- Holds the power socket of a fan motor inside a cabinet, so that the blower can be unplugged and taken out alone.
- Datum: the inner face of the cabinet's 1 mm steel side wall, which must not be pierced.
- The socket's cable comes down out of a conduit. The conduit's axis is 49 mm from the wall, and it ends 88 mm above the socket's seat.
- Socket: M16 x 1.5 thread, 12 mm long below a 19 mm hexagon. It goes in from above. A 3 mm nut, also 19 mm across flats, holds it from below, and the plug screws into the socket's open lower end.
- Load: plugging by hand, up to 50 N along the socket's axis.
- The blower shakes nearby, and air at 5 to 35 °C flows past.
- Yearly need: 600.

The socket sits straight under the conduit, so its cable drops without a bend. That puts the hole 49 mm from the wall, on a simple angle of 2 mm stainless 304, laser-cut and bent once.

- **Shelf:** 67 mm long and 36 wide. The 19 mm hexagon is 22 mm over its corners, so 7 mm of metal is left each side.
- **Hole:** 16.2 mm, which clears the M16 thread.
- **Thickness:** 2 mm and the 3 mm nut take up 5 of the thread's 12 mm, so the nut has its full hold. A push of 50 N bends the shelf at the wall flange with 50 x 47 / (36 x 2² / 6) = 98 MPa, about half of the steel's yield.
- **Wall flange:** 30 mm high and turned up. It is welded on, so no screw pierces the wall. Its height keeps the pull on the weld low: 50 x 49 / 26 = 94 N.

CAD program (FreeCAD, mm):

```python
"""Socket bracket.

The origin is on the hole's axis, at the shelf's underside; z points up, and the cabinet wall's inner face is at x = 49.
"""

import math

import FreeCAD as App
import Part
from FreeCAD import Vector

WIDTH = 1440
T = 1
BRACKET_T = 2
SIDE_X = WIDTH / 2
CLEAT_H = 30
CABLE_X = 670
SOCKET_BRACKET_W = 36
SOCKET_THREAD = 16

wall = SIDE_X - T - CABLE_X
left = -SOCKET_BRACKET_W / 2
front = -SOCKET_BRACKET_W / 2

# The bend has the sheet's thickness as its inside radius
inner_r = BRACKET_T
outer_r = inner_r + BRACKET_T
bend_x = wall - outer_r
bend_z = outer_r


def bend_point(r):
    """Middle of the bend's arc of radius r."""
    d = r * math.sqrt(0.5)
    return Vector(bend_x + d, front, bend_z - d)


p1 = Vector(left, front, 0)
p2 = Vector(bend_x, front, 0)
p3 = Vector(wall, front, bend_z)
p4 = Vector(wall, front, CLEAT_H)
p5 = Vector(wall - BRACKET_T, front, CLEAT_H)
p6 = Vector(wall - BRACKET_T, front, bend_z)
p7 = Vector(bend_x, front, BRACKET_T)
p8 = Vector(left, front, BRACKET_T)

section = Part.Wire([
    Part.LineSegment(p1, p2).toShape(),
    Part.Arc(p2, bend_point(outer_r), p3).toShape(),
    Part.LineSegment(p3, p4).toShape(),
    Part.LineSegment(p4, p5).toShape(),
    Part.LineSegment(p5, p6).toShape(),
    Part.Arc(p6, bend_point(inner_r), p7).toShape(),
    Part.LineSegment(p7, p8).toShape(),
    Part.LineSegment(p8, p1).toShape(),
])
part = Part.Face(section).extrude(Vector(0, SOCKET_BRACKET_W, 0))
hole = Part.makeCylinder(SOCKET_THREAD / 2 + 0.1, 3 * BRACKET_T, Vector(0, 0, -BRACKET_T))

result = part.cut(hole)
Part.show(result)
```
